At each end of a servo rotor, a plate closes the core and anchors the tape that holds the magnets. Zero is the core's end face; distances count outward.

- Shaft seat: 36.04 mm, steel. The plate must stay tight up to 130 °C and 5,000 rpm.
- At the rear end the plate rests on a shaft collar of 40 mm, whose face is at 8 mm; this places the core along the shaft. The same plate serves both ends.
- The magnets end at zero, on a 78 mm circle. The plate must not short-circuit their flux.
- Glass tape 0.25 mm thick is wound over the magnets and on to the plate, and its edge must be held.
- A steel ring of 77 mm bore, from 5 to 14 mm, is shrunk on over the tape's edge. Its lip reaches in to 71 mm across and rests on the plate at 13 mm.
- Metal must be available for balancing.
- 10,000 a year.

Aluminium 6061-T6 carries no magnet flux, weighs little and drills easily for balancing. It grows faster than the steel shaft, so the bore is 35.96 mm, 0.08 mm tight. At 130 °C it loses 36 × 12e-6 × 110 = 0.05 mm of that and still holds.

The outside leads the tape down. It keeps the magnets' 78 mm for 3 mm, then slopes to a groove of 76.4 mm that ends at 8.5 mm. Tape in the groove comes to 76.9 mm, just under the ring's 77. Beyond it, a land of 77.08 mm takes the ring with 0.08 mm of shrink.

The plate is 8 mm thick at the shaft. Outside that only a rim runs on to 13 mm, bored to 71 mm, so the plate stays light and the ring's lip has a face to rest on.

The round shape is turned and bored from bar in one chucking, which keeps bore and land concentric.

The part in FreeCAD (millimetres):

```python
"""End plate. z = 0 lies against the core. The holes that balance each finished rotor are left out."""

import math

import FreeCAD as App
import Part
from FreeCAD import Vector

LEAD = 0.5  # lead-in chamfers
ROTOR_D = 78
END_PLATE_T, END_PLATE_EDGE, END_PLATE_BORE = 8, 3, 35.96  # 0.08 tight, and still 0.03 at 130 C
RIM_D, RIM_BORE, RIM_FROM, RIM_TO = 76.4, 71, 4.5, 13
TAPE_TO, RING_SEAT_FROM = 8.5, 9.2  # the tape ends in a groove of the rim; the ring is shrunk on the land behind it
RING_SHRINK = 0.08
RING_BORE = 77
RING_SEAT_D = RING_BORE + RING_SHRINK


def rim_corners():
    """The end plate's outside, from the land's lead-in to the tape's groove and up its cone."""
    land = RING_SEAT_D / 2
    return [(land - LEAD, RIM_TO), (land, RIM_TO - LEAD), (land, RING_SEAT_FROM), (RIM_D / 2, TAPE_TO), (RIM_D / 2, RIM_FROM), (ROTOR_D / 2, END_PLATE_EDGE)]


bore = END_PLATE_BORE / 2
radius = 0.8  # between the plate and the rim's bore

# A half section (radius, z) to revolve about Z, open at the rounded corner
corners = [(RIM_BORE / 2 - radius, END_PLATE_T), (bore + LEAD, END_PLATE_T), (bore, END_PLATE_T - LEAD), (bore, LEAD),
           (bore + LEAD, 0), (ROTOR_D / 2, 0), *reversed(rim_corners()), (RIM_BORE / 2, RIM_TO),
           (RIM_BORE / 2, END_PLATE_T + radius)]
points = [Vector(r, 0, z) for r, z in corners]
middle = Vector(RIM_BORE / 2 - radius + radius * math.sqrt(0.5), 0, END_PLATE_T + radius - radius * math.sqrt(0.5))
arc = Part.Arc(points[-1], middle, points[0]).toShape()
section = Part.Face(Part.Wire(Part.makePolygon(points).Edges + [arc]))

result = section.revolve(Vector(0, 0, 0), Vector(0, 0, 1), 360)
Part.show(result)
```
